A control panel hangs over the live bars of a 575 V motor starter. It swings on a hinge; toward the opposite side, two of these parts support it and take its closing screws.

Datum: the axis of a tapped M6 hole in the middle of a bar 32 mm wide, at the bar's top face.

- The part bolts down at the datum. A washer on the same bar begins 14.5 mm away, measured along the bar.
- The panel's underside is 18 mm up. Its M5 screw comes down 35 mm to one side of the datum, across the bar.
- A bought brass insert takes that screw. It is pressed in: its body is 6.4 mm across, with a knurl of 7.1 mm that bites into the hole's wall, and its flange, 9 mm across and 3 mm thick, bears from below.
- A second live bar, level with the first, starts 31 mm from the datum on that side. Insert and screw need 9.5 mm of air to both bars and 12.7 mm over surfaces.
- A screwdriver on the panel's terminals can press down with 50 N on one part.
- The bar is warm for hours; the cabinet air reaches 40 C.
- 2,000 a year.

The screw sits 35 mm to the side of the bolt and 18 mm above the bar, so the part is a Z: a foot on the bar, a web, and a flange under the panel. It must insulate, and keep its bolt tight on a warm bar. Compression-moulded SMC, a glass-filled thermoset, does both without softening.

The wall is 3 mm throughout. Under the flange, the insert then hangs 18 - 3 - 3 = 12 mm above the second bar. A 6 mm flange would leave 9 mm, too little. Over the surface, from bar to insert, there is more than 25 mm.

A 50 N push tips the foot about the start of its outer radius, 24 mm from the screw: 50 x 24 / (28 x 3² / 6) = 29 MPa, low for SMC.

The 28 mm length clears the neighbouring washer by 0.5 mm. Bends have radii of 1 mm inside and 4 mm outside, which keeps the wall even. The web leans 0.4 mm for draft, and both holes lie along the mould's pull.

The part in CadQuery (millimetres):

```python
"""Z bracket."""

import cadquery as cq

BRACKET_T, Z_L, Z_H, Z_FOOT, Z_TOP = 3, 28, 18, 25, 29
Z_WEB, Z_NUT = -12, -35  # from the bolt
INSERT_D = 6.4


def z_bracket():
    back, top, lean = Z_WEB - BRACKET_T, Z_H - BRACKET_T, 0.4  # the web leans for draft
    body = (
        cq.Workplane("YZ")
        .polyline([(back, 0), (Z_WEB + Z_FOOT, 0), (Z_WEB + Z_FOOT, BRACKET_T), (Z_WEB, BRACKET_T), (Z_WEB - lean, Z_H),
                   (back - Z_TOP, Z_H), (back - Z_TOP, top), (back - lean, top)])
        .close()
        .extrude(Z_L / 2, both=True)
    )
    for bends, radius in (
        (((back, 0), (Z_WEB - lean, Z_H)), 4),
        (((Z_WEB, BRACKET_T), (back - lean, top)), 1),
    ):
        edges = [body.edges("|X").edges(cq.selectors.NearestToPointSelector((0, y, z))).val() for y, z in bends]
        body = body.newObject(edges).fillet(radius)
    return body


result = (
    z_bracket()
    .copyWorkplane(cq.Workplane("XY", origin=(0, 0, Z_H)))
    .pushPoints([(0, 0)])
    .hole(2 * 3.3)
    .pushPoints([(0, Z_NUT)])
    .hole(INSERT_D)
)
```
